Three planets of a reducer's first stage push this piece round, and it drives the sun gear of the next stage. Positions count back from its planet-side face.

1. Three pins with 6.03 mm shanks are pressed in on a 22.5 mm radius, 120° apart. The planets' mid-plane lies 5.1 mm in front of the face.
2. The sun gear has 21 stub teeth, module 1.25, 20°, cut 0.07 mm thinner than standard at the pitch circle and ground to 27.03 mm over the tips, and enters from the rear to 0.2 mm short of the face. It must sit without play.
3. A fixed wall stands 7 mm behind the face. Three fixed pin heads, 12 mm across on a 35.6 mm radius, stand 2 mm out of that wall.
4. The whole piece floats 0.25 mm sideways.
5. A brake stop puts 60 N m through it; it runs in grease at up to 500 rpm.
6. 300 a year.

The fixed pin heads reach in to radius 29.6 mm, and the piece floats by 0.25 mm. A disc 57 mm across clears them by 0.9 mm at worst and still leaves 3 mm of steel outside the planet pins. At 6 mm thick it stays 1 mm off the wall.

Nothing rolls or slides on it under load, so C45 needs no hardening. It is turned from bar, reamed for the pins and broached for the sun's teeth.

The toothed hole is 25 mm across the tips and 27 mm at the roots, with its gaps cut 0.07 mm narrow. The press grips the sun at its tips and the flanks meet without a gap, so reversing the drive finds no play.

At 60 N m each pin pushes with 60 / 0.0225 / 3 = 890 N, 5.1 mm in front of the face. That is 5.1 + 3 = 8.1 mm from the middle of the 6 mm press length, which has to hold 7.2 N m.

The part in CadQuery (millimetres):

```python
"""Carrier."""

import math
import cadquery as cq

PRESSURE_ANGLE = 20
LEAD, EDGE = 0.5, 0.3  # lead-in chamfer, broken edge
FIRST_M = 1
FIRST_SUN = 15
FIRST_PLANET = 30
SECOND_M = 1.25
SECOND_SUN = 21
FIRST_ORBIT = FIRST_M * (FIRST_SUN + FIRST_PLANET) / 2
FIRST_ANGLES = (0, 120, 240)
BACKLASH = 0.07
CARRIER_T = 6
CARRIER_D = 57
SPLINE_D = 27
CARRIER_PIN_HOLE = 6


def polar(radius, angle):
    return radius * math.cos(math.radians(angle)), radius * math.sin(math.radians(angle))


def half_tooth(module, teeth, shift, backlash, radius):
    """Half the angle that an involute tooth takes up at a radius."""
    pressure = math.radians(PRESSURE_ANGLE)
    here = math.acos(min(1, module * teeth / 2 * math.cos(pressure) / radius))
    thickness = module * (math.pi / 2 + 2 * shift * math.tan(pressure)) - backlash
    return math.degrees(thickness / (module * teeth) + math.tan(pressure) - pressure - math.tan(here) + here)


def ring_gaps(module, teeth, shift, backlash, inner, outer, height):
    """The gaps of an internal gear between two diameters, with a gap on +x."""
    radii = [inner / 2 - 0.2 + (outer / 2 - inner / 2 + 0.2) * share for share in (0, 0.5, 1)]
    angles = [half_tooth(module, teeth, shift, -backlash, r) for r in radii]
    near = [polar(r, -a) for r, a in zip(radii, angles)]
    far = [polar(r, a) for r, a in zip(radii, angles)]
    gap = (
        cq.Workplane("XY")
        .moveTo(*near[0])
        .threePointArc(near[1], near[2])
        .threePointArc((outer / 2, 0), far[2])
        .threePointArc(far[1], far[0])
        .close()
        .extrude(height)
        .val()
    )
    return cq.Workplane("XY").polarArray(0, 0, 360, teeth).eachpoint(lambda loc: gap.moved(loc))


SPLINE_BORE = 25

carrier = (
    cq.Workplane("XY")
    .circle(CARRIER_D / 2)
    .circle(SPLINE_BORE / 2)
    .extrude(CARRIER_T)
    .edges("%CIRCLE")
    .edges(cq.selectors.RadiusNthSelector(-1))
    .chamfer(LEAD)
    .edges("%CIRCLE")
    .edges(cq.selectors.RadiusNthSelector(0))
    .chamfer(EDGE)
)
# pressed on the sun's stub teeth, with no play at their flanks
carrier = carrier.cut(ring_gaps(SECOND_M, SECOND_SUN, 0, -BACKLASH, SPLINE_BORE, SPLINE_D, CARRIER_T))
pin_holes = (
    cq.Workplane("XY")
    .pushPoints([polar(FIRST_ORBIT, angle) for angle in FIRST_ANGLES])
    .circle(CARRIER_PIN_HOLE / 2)
    .extrude(CARRIER_T)
)

result = carrier.cut(pin_holes)
```
